A pump motor must show its electrical and hydraulic ratings for life, on top of its plastic terminal lid. Taking the middle of the lid as datum, the flat top measures 75 mm between its sides, four screw wells of Ø9.2 lie at ±35.5 mm in both directions and must stay open, and a moulding mark of Ø4 in the middle should disappear; the lid gets a recess 1 mm deep, cut to the plate's outline. The place is splashed, wiped and sometimes scraped by tools, nothing loads the plate, and 6,000 are needed each year.

A printed film would scrape off, so the plate is metal. Aluminium 5052-H32 resists splashed water without paint and blanks cleanly from strip. A blank plate would show no ratings, though, and ink on the metal would scrape off too. The electrical and hydraulic ratings are therefore etched 0.1 mm deep into its top face, in characters at least 2 mm high; 0.36 mm of metal stays under them. Three lines give the motor's supply (three-phase, 380 V in delta, 50 Hz), 8.1 A, 4 kW, 2,850 rpm and IP44; three more give the pump's flow of 20 to 30 m3/h, its head of 32 to 27 m at those flows, and its limit of 12 bar.

It is 66 mm square, which uses most of the top and covers the moulding mark. A plain square of that size would run over the screw wells: its corner lies 3.5 mm from a well's centre, and the well's radius is 4.6. Each corner therefore has a rounded notch 4.5 mm deep, which leaves at least 2.8 mm between plate and well.

At 0.46 mm thick the plate lies about half a millimetre below the lid's surface, so a tool that slides across the lid does not catch its edge. It has no holes, because adhesive holds it in the recess.

CAD program (build123d, mm):

```python
"""Rating plate."""

from build123d import *

PLATE_W = 66
PLATE_T = 0.46
PLATE_NOTCH = 4.5
RATINGS = ["3 PH 380 V DELTA", "50 Hz 8.1 A 4 kW", "2850 rpm IP44", "Q 20-30 m3/h", "H 32-27 m", "MAX 12 bar"]
TEXT_SIZE = 5  # small letters are then about 2.6 high, capitals 3.6
LINE_PITCH = 8
ETCH_DEPTH = 0.1


def plate_outline(height, play):
    with BuildSketch(Plane.XY.offset(height)) as plate:
        Rectangle(PLATE_W + 2 * play, PLATE_W + 2 * play)
        with GridLocations(PLATE_W, PLATE_W, 2, 2):
            RectangleRounded(2 * (PLATE_NOTCH - play), 2 * (PLATE_NOTCH - play), PLATE_NOTCH - 0.5 - play, mode=Mode.SUBTRACT)
    return plate.sketch


with BuildPart() as plate:
    extrude(plate_outline(0, 0), PLATE_T)
    # Ratings, etched into the top face
    with BuildSketch(Plane.XY.offset(PLATE_T)):
        for k, line in enumerate(RATINGS):
            with Locations((0, ((len(RATINGS) - 1) / 2 - k) * LINE_PITCH)):
                Text(line, font_size=TEXT_SIZE)
    extrude(amount=-ETCH_DEPTH, mode=Mode.SUBTRACT)

result = plate.part
```
